Inside a robot's wrist, a small shaft takes the drive from a bevel wheel to a ring gear round the tool flange. Please design that shaft; we build 1,500 wrists a year.

Measured from the bevel wheel's outer face:
- bevel wheel, 0 to 7 mm: bore 8 with a flat 3.5 mm from the centre; its teeth are loaded at a mean radius of 10.8 mm, about level with the outer face
- spacer, 7 to 17.5 mm
- ball bearing, bore 8, 17.5 to 23.5 mm
- needle bearing without inner ring, for a 10 mm shaft, 35 to 45 mm
- ring gear, 47 to 62 mm: 91 teeth, module 0.8, profile shift −0.25, centre distance 42.4 mm; its first 4 mm are a sprung half that takes up the play, and the other 11 mm carry the drive
- clamp ring behind the ring gear, from 62 mm on: 78 mm across, so it stands in the way of the shaft's teeth

The housing's pocket round the teeth is 14.9 mm wide. The shaft goes in from the ring gear's side, through both bearings. The flange's peak torque is 30 N m, in both directions. Everything runs in grease.

The ratio and the needle bearing decide most of this part. 30 N m at the flange is 30 × 15/91 = 4.9 N m here with 15 teeth. The needles run straight on the shaft, so it must be hard: 16MnCr5, turned, hobbed, case-hardened and ground on its journals.

With 15 teeth, a profile shift of +0.25 matches the ring's −0.25 and avoids undercut. It also puts the root at 10.4 mm, so the hob runs out clear of the 10 mm journal. The tip is 14 mm, inside the 14.9 mm pocket. The teeth end at 61 mm, 1 mm short of the clamp ring.

Diameters fall from 14 to 10 to 8 mm, which lets the shaft slide in from the gear's side. The step from 10 to 8 stops the ball bearing. An M4 thread in the small end pulls wheel, spacer and inner ring against that step; the shaft ends 0.5 mm short of the wheel's face, so the screw clamps the stack. A flat 0.5 mm deep keys the wheel.

Where the M4 thread hollows it, the 8 mm journal sees about 53 MPa in torsion, and somewhat more at the flat. Bending is the greater load, as both gears overhang their bearings:
- The bevel teeth press with about 455 N, 20.5 mm from the ball bearing's middle. That is 9.3 N m, or 185 MPa in the 8 mm journal.
- The ring gear presses with about 870 N, 16 mm from the needle bearing's middle. That is 13.9 N m, or 142 MPa in the 10 mm journal.

The core of case-hardened 16MnCr5 yields at about 600 MPa, so both sections hold.

The step from 10 to 8 mm is bent by about 200 MPa as the shaft turns, and a crack would start in a sharp inner corner. A radius of 0.2 mm there, which the ball bearing's own 0.3 mm corner clears, keeps the peak to about 2.5 × 200 = 500 MPa. Case-hardened steel endures about 600 MPa of such bending, so the step holds.

The model, in FreeCAD:

```python
"""Offset pinion shaft. Its axis is z, which runs from the bevel wheel to the ring gear; the wheel's outer face lies at z = 7."""

import math

import FreeCAD as App
import Part
from FreeCAD import Vector

SHAFT_BEARING = (8, 19, 6)
NEEDLE_BEARING_BORE = 10  # shaft diameter, inside the needles
SPUR_MODULE = 0.8
SPUR_PINION = 15
SPUR_SHIFT = 0.25
BACKLASH = 0.05
RING_X = 58
RING_W = 11
TAKE_UP_X = 54
WHEEL_FACE = 7
WHEEL_HUB_END = 14
SHAFT_SEAT_X = 24.5
SHAFT_FLAT = 3.5


def flank(module, teeth, shift=0.0, backlash=BACKLASH, addendum=1.0):
    """Radius and half angle of a 20 degree involute tooth: at the root, and at three places from there to the tip."""
    r, pressure = module * teeth / 2, math.radians(20)
    base, root, tip = r * math.cos(pressure), r + module * (shift - 1.25), r + module * (shift + addendum)
    involute = lambda a: math.tan(a) - a
    thick = (math.pi / 2 + 2 * shift * math.tan(pressure) - backlash / module) / teeth + involute(pressure)
    low = max(base, root)
    return [(q, thick - involute(math.acos(min(base / q, 1)))) for q in (root, low, (low + tip) / 2, tip)]


def gear_sketch(module, teeth, level, shift=0.0, addendum=1.0):
    """Spur teeth, the first of them on +x."""
    side, edges = flank(module, teeth, shift, addendum=addendum), []

    def spot(k, hand, i):
        radius, half = side[i]
        angle = 2 * math.pi * k / teeth + hand * half
        return Vector(radius * math.cos(angle), radius * math.sin(angle), level)

    undercut = side[0][0] < side[1][0]
    for k in range(teeth):
        if undercut:
            edges.append(Part.makeLine(spot(k, -1, 0), spot(k, -1, 1)))
        edges.append(Part.Arc(*[spot(k, -1, i) for i in (1, 2, 3)]).toShape())
        edges.append(Part.makeLine(spot(k, -1, 3), spot(k, 1, 3)))
        edges.append(Part.Arc(*[spot(k, 1, i) for i in (3, 2, 1)]).toShape())
        if undercut:
            edges.append(Part.makeLine(spot(k, 1, 1), spot(k, 1, 0)))
        edges.append(Part.makeLine(spot(k, 1, 0), spot(k + 1, -1, 0)))
    return Part.Face(Part.Wire(edges))


PINION_TIP = SPUR_MODULE * (SPUR_PINION + 2 + 2 * SPUR_SHIFT)
JOURNAL_START, JOURNAL_END = WHEEL_FACE + 0.5, SHAFT_SEAT_X + SHAFT_BEARING[2]
SPUR_START, SPUR_END = TAKE_UP_X - 0.5, RING_X + RING_W - 1
END_THREAD = 10
JOURNAL = SHAFT_BEARING[0] - 0.01
STEP_R = 0.2  # in the inner corner of the step that stops the ball bearing, whose own corner is 0.3
LEAD = 0.3  # chamfer on each outer corner

# end screw M4: thread, then the drilled hole with its point
THREAD_R, PILOT_R = 4 / 2, 3.3 / 2
THREAD_END = JOURNAL_START + END_THREAD
PILOT_END = THREAD_END + 2 * 0.7
DRILL_POINT = PILOT_R * math.tan(math.radians(20))

# half section (radius, height)
half_section = [
    (0, PILOT_END + DRILL_POINT),
    (PILOT_R, PILOT_END),
    (PILOT_R, THREAD_END),
    (THREAD_R, THREAD_END),
    (THREAD_R, JOURNAL_START),
    (JOURNAL / 2 - LEAD, JOURNAL_START),
    (JOURNAL / 2, JOURNAL_START + LEAD),
    (JOURNAL / 2, JOURNAL_END),
    (NEEDLE_BEARING_BORE / 2 - LEAD, JOURNAL_END),
    (NEEDLE_BEARING_BORE / 2, JOURNAL_END + LEAD),
    (NEEDLE_BEARING_BORE / 2, SPUR_START),
    (PINION_TIP / 2 - LEAD, SPUR_START),
    (PINION_TIP / 2, SPUR_START + LEAD),
    (PINION_TIP / 2, SPUR_END - LEAD),
    (PINION_TIP / 2 - LEAD, SPUR_END),
    (0, SPUR_END),
]
# drawn on -x, so that the seam falls in a gap between two teeth
points = [Vector(-r, 0, z) for r, z in half_section]
profile = Part.Face(Part.makePolygon(points + points[:1]))
shaft = profile.revolve(Vector(0, 0, 0), Vector(0, 0, 1), 360)

step = [e for e in shaft.Edges
        if isinstance(e.Curve, Part.Circle)
        and abs(e.Curve.Center.z - JOURNAL_END) < 1e-4
        and abs(e.Curve.Radius - JOURNAL / 2) < 1e-4]
shaft = shaft.makeFillet(STEP_R, step)

# the gaps of the spur teeth
width = SPUR_END - SPUR_START
teeth = gear_sketch(SPUR_MODULE, SPUR_PINION, SPUR_START, SPUR_SHIFT, 1.06).extrude(Vector(0, 0, width))
rim = Part.makeCylinder(SPUR_MODULE * (SPUR_PINION / 2 + 3), width, Vector(0, 0, SPUR_START))
shaft = shaft.cut(rim.cut(teeth))

# flat for the bevel wheel
flat = Part.makeBox(1, 14, 10, Vector(SHAFT_FLAT, -7, WHEEL_HUB_END - 4.5 - 5))
shaft = shaft.cut(flat)

result = shaft
Part.show(result)
```
